A small two-wheeled robot hangs each drive motor under its floor plate. This bracket holds the right one, and the motor should drop out downward for replacement.

Datum: floor's underside, straight above the axle; distances outward are from the robot's centre line, mm.

- Gearbox: inner face 44 out, 19 wide, top 12.25 below the floor. The axle is 23.5 below the floor.
- Gearbox screws: two M3, 20.6 ahead of the axle, 8.75 above and below its height.
- A shaft stub 5.4 across sticks 9 inward from the gearbox at the axle.
- Floor: edge at 65 out. M3 bolts at 52.5 out above the axle, and at 58.5 out, 14 behind it.
- Wheel: middle plane 82 out. It pushes up with as much as 48 N; the motor's stall torque is 0.064 N m.

Quantity: one a year. Damp air, some splashes.

The wheel's push acts far outside the gearbox, so the bracket is mainly loaded in bending. An angle of 2 mm 5052 aluminium, laser-cut and bent on the brake, takes it. The leg is 47 mm long, with 43.6 mm left beside the upper screw hole. If the load spreads evenly there, 48 N x 39 mm gives 1,872 / (43.6 x 2² / 6) = 64 MPa, well below the alloy's yield of about 190.

The foot points outward, above the gearbox, and ends 1 mm inside the floor's edge. Reaching that far toward the wheel shortens the lever on the two bolts. The leg hangs 38 mm down, flat against the gearbox's inner face, and takes its two screws in 3.4 mm holes.

The shaft stub passes through a slot 9 mm wide. It is open at the bottom, so with the two screws out the gearmotor drops straight down; a round hole would force it sideways first.

The part in CadQuery (millimetres):

```python
"""Right motor bracket. The slot for the inner shaft is open below, so that the gearmotor drops out.

The origin is the bracket's heel, on the floor's underside above the axle, 42 mm out from the robot's centre line.
x points outward, y to the robot's rear and z down.
"""

import cadquery as cq

M3_CLEAR = 3.4
BODY_W = 130
FLOOR_Z = 56
HALF_W = BODY_W / 2
WHEEL_D = 65
AXLE_X = -54
AXLE_Z = WHEEL_D / 2
GEARBOX_Y = 53.5
GEARBOX_W = 19
GEARBOX_BOLT_X, GEARBOX_BOLT_PITCH = 20.6, 17.5  # TT gearmotor mounting holes
MOUNT_T, MOUNT_X0, MOUNT_X1, MOUNT_BOTTOM, MOUNT_SLOT = 2, -74, -27, 18, 9
MOUNT_Y = GEARBOX_Y - GEARBOX_W / 2 - MOUNT_T
MOUNT_REACH = HALF_W - 1 - MOUNT_Y
MOUNT_BOLTS = [(-68, 58.5), (-54, 52.5)]
SIDES = (-1, 1)


def angle_section(workplane, foot, leg, thickness):
    """An angle with its heel at the origin, bent at an inside radius of one thickness."""
    return (
        workplane.moveTo(2 * thickness, 0)
        .lineTo(foot, 0)
        .lineTo(foot, thickness)
        .lineTo(2 * thickness, thickness)
        .tangentArcPoint((thickness, 2 * thickness), relative=False)
        .lineTo(thickness, leg)
        .lineTo(0, leg)
        .lineTo(0, 2 * thickness)
        .tangentArcPoint((2 * thickness, 0), relative=False)
        .close()
    )


MOUNT_FOOT_HOLES = [(y - MOUNT_Y, AXLE_X - x) for x, y in MOUNT_BOLTS]
MOUNT_LEG_HOLES = [(-GEARBOX_BOLT_X, FLOOR_Z - AXLE_Z + way * GEARBOX_BOLT_PITCH / 2) for way in SIDES]

section = angle_section(
    cq.Workplane("XZ", origin=(0, AXLE_X - MOUNT_X0, 0)), MOUNT_REACH, FLOOR_Z - MOUNT_BOTTOM, MOUNT_T
)
result = (
    section.extrude(MOUNT_X1 - MOUNT_X0)
    .copyWorkplane(cq.Workplane("XY", origin=(0, 0, MOUNT_T)))
    .pushPoints(MOUNT_FOOT_HOLES)
    .hole(M3_CLEAR, MOUNT_T)
    .copyWorkplane(cq.Workplane("YZ", origin=(MOUNT_T, 0, 0)))
    .pushPoints(MOUNT_LEG_HOLES)
    .hole(M3_CLEAR, MOUNT_T)
    .copyWorkplane(cq.Workplane("YZ"))
    .center(0, FLOOR_Z - MOUNT_BOTTOM)
    .slot2D(2 * (AXLE_Z - MOUNT_BOTTOM) + MOUNT_SLOT, MOUNT_SLOT, 90)
    .cutBlind(MOUNT_T)
)
```
